Background: a robot leg's thigh consists of two parallel links, 60 mm apart. Servos drive one of them. The part wanted here is the other, which only steadies the free ends of the lift and knee axes.
- Two flanged ball bearings, 75 mm apart, 10 mm outside diameter and 4 mm wide, flange 11.6 x 0.8 mm. The flange must lie on the side toward the other link, and the bearings must stay in place when the link is pulled off their pins.
- The two pins stand in separate holders and are parallel; each bearing slides on with 0.02 mm of play.
- An M3 stud with nut fixes the post between the links, midway and 7.3 mm below the line of the axes.
- Up to 15 N across a bearing. No torque comes from the axes.
- The thigh's upper side passes near the robot's body when raised.
- Annual need: 900, dry rooms only.

What matters is the spacing and fit of two bearing seats, because both must slide onto their pins by hand. The blank is 2 mm aluminium sheet, laser-cut, tumbled and anodised; then both seats are reamed in one jig, so their 75 mm spacing comes from the jig and not from the cut.

The seats measure 9.99 mm against a 10 mm ring, a light press that needs only a hand press. A 0.3 mm countersink on the inner face starts the ring squarely, and the flange stops on that face. The sheet is thinner than the bearing, which simply stands out on the far side.

The load is small: 15 N on a 10 mm ring in 2 mm sheet is under 1 MPa. A 26 mm width leaves 8 mm of metal beside each seat. The link follows an arc that dips 7.3 mm to the post's 3.2 mm hole and leaves the upper edge hollow toward the body. Anodising comes before the reaming because a layer 10 µm thick would close a finished seat by about 0.01 mm, which doubles the press and can make the bearing run stiffly. A carbide reamer cuts through the layer.

The part in build123d (millimetres):

```python
"""Thigh bearing plate."""

import math
from build123d import *

SHEET = 2  # thickness
FEMUR = 75  # lift axis to knee
M3_HOLE = 3.2
BEARING_SEAT = 9.99  # a light press, which holds the bearing when the link is pulled off its pin; the flange only stops it from passing outward
LEAD_IN = 0.3
THIGH_W, THIGH_R = 26, 100  # width, and radius of the middle line
THIGH_BOW = THIGH_R - math.sqrt(THIGH_R**2 - (FEMUR / 2) ** 2)


def thigh_outline():
    """A bowed link, its pivots on the x axis, with the hole for its post."""
    with BuildSketch(mode=Mode.PRIVATE) as sketch:
        with BuildLine() as middle:
            ThreePointArc((-FEMUR / 2, 0), (0, -THIGH_BOW), (FEMUR / 2, 0))
        SlotArc(middle.wire(), THIGH_W)
        with Locations((0, -THIGH_BOW)):
            Circle(M3_HOLE / 2, mode=Mode.SUBTRACT)
    return sketch.sketch


with BuildPart() as part:
    with BuildSketch():
        add(thigh_outline())
    extrude(amount=SHEET / 2, both=True)
    with Locations((0, 0, SHEET / 2)):
        with GridLocations(FEMUR, 0, 2, 1):
            CounterSinkHole(BEARING_SEAT / 2, BEARING_SEAT / 2 + LEAD_IN, counter_sink_angle=90)

result = part.part
```
